- Protects a servo's lead where it leaves the case, and passes a 40 N pull on the lead to the case wall.
- Datum: centre of the lead at the wall's outside face.
- Lead: flat three-core ribbon, three 1.3 mm wires side by side, 3.9 mm wide, running straight through.
- Wall: 1.35 mm thick. Its notch is 5.2 mm wide and, once the case is shut, 2.2 mm high, centred on the lead. One side of the notch is open until then.
- Behind the wall: room 7.6 mm wide, 2 mm deep and 3.6 mm high, of which 1.6 mm lies below the lead's centre.
- Outside: up to 7 mm may stand out.
- The lead is bent often, in any direction, among dust and grit.
- 20,000 a year.

The lead must bend gently outside and be held firmly inside, so a soft TPU body is injection moulded straight onto it. The bond runs the full 8.3 mm length, about 86 mm² of jacket, so 40 N is only 0.5 MPa in shear.

The neck fills the notch's width and is 2.5 mm high, 0.3 mm more than the closed notch, so shutting the case pinches it. Behind the wall a keeper, 7.2 mm wide and 1.0 mm thick, overlaps the notch by 1 mm each side and takes the pull.

Outside, a 6.4 x 3.9 mm flange covers the notch on all sides. From it a 4.2 mm nose tapers from 5.6 x 3.1 to 5.0 x 2.4 mm, so it grows more flexible toward its tip. The whole stands 5.9 mm out. The mould parts in the plane of the ribbon and leaves a fine seam along each side of the nose.

The part in CadQuery (millimetres):

```python
"""Strain relief. Along X, with the origin where the lead passes the outside of the end wall."""

import cadquery as cq

LENGTH = 40.3
EDGE_R = 0.2
LEAD_IN = 0.3
FIT = 0.05  # a side, between nesting case parts
BAND_Z0 = 4.3
SEAM_GAP = 0.6
LOWER_SEAM_Z = BAND_Z0 - SEAM_GAP
TRAY = (37.6, 17.5, 6.0)  # length, width and corner cut of the room inside
LEAD_Z, WIRE_D = 2.6, 1.3
RELIEF_FLANGE = (1.7, 6.4, 3.9)  # along the lead, wide, high
RELIEF_NOSE_L, RELIEF_ROOT, RELIEF_TIP, RELIEF_R = 4.2, (5.6, 3.1), (5.0, 2.4), 0.4
RELIEF_NECK_W, RELIEF_KEEPER = 5.2, (1.0, 7.2, 2.8)
RELIEF_SQUEEZE = 0.3  # the closed case pinches the neck
RELIEF_FLANGE_R, RELIEF_SEAM = 0.8, (0.08, 0.3)  # the mould's seam along each side of the nose: proud, wide
RIBBON_WEB = 0.6  # joins the lead's three wires


def lead_way():
    """The three-core ribbon, where it lies in the strain relief's mould."""
    ribbon = (
        cq.Sketch()
        .rarray(WIRE_D, 1, 3, 1)
        .circle(WIRE_D / 2)
        .reset()
        .rect(2 * WIRE_D, RIBBON_WEB)
        .clean()
    )
    return cq.Workplane("YZ").placeSketch(ribbon).extrude(3 * RELIEF_NOSE_L, both=True)


def nose_section(size, x):
    """The nose's outline at x, with the mould's seam on both sides."""
    return (
        cq.Sketch()
        .rect(*size)
        .vertices()
        .fillet(RELIEF_R)
        .reset()
        .rect(size[0] + 2 * RELIEF_SEAM[0], RELIEF_SEAM[1])
        .clean()
        .moved(cq.Location(cq.Vector(0, 0, x)))
    )


wall, neck_h = (LENGTH - TRAY[0]) / 2 + FIT, 2 * (LOWER_SEAM_Z - LEAD_Z) + RELIEF_SQUEEZE
flange = (
    cq.Workplane("YZ")
    .rect(*RELIEF_FLANGE[1:])
    .extrude(-RELIEF_FLANGE[0])
    .edges("|X")
    .fillet(RELIEF_FLANGE_R)
    .faces("<X")
    .edges()
    .fillet(LEAD_IN)
)
nose = (
    cq.Workplane("YZ")
    .placeSketch(
        nose_section(RELIEF_ROOT, -RELIEF_FLANGE[0]),
        nose_section(RELIEF_TIP, -RELIEF_FLANGE[0] - RELIEF_NOSE_L),
    )
    .loft()
)
# Neck in the notch, and the keeper behind the wall
neck = cq.Workplane("YZ").rect(RELIEF_NECK_W, neck_h).extrude(wall)
keeper = (
    cq.Workplane("YZ")
    .workplane(offset=wall)
    .rect(*RELIEF_KEEPER[1:])
    .extrude(RELIEF_KEEPER[0])
    .edges("|X")
    .fillet(EDGE_R)
)

result = flange.union(nose).union(neck).union(keeper).cut(lead_way())
```
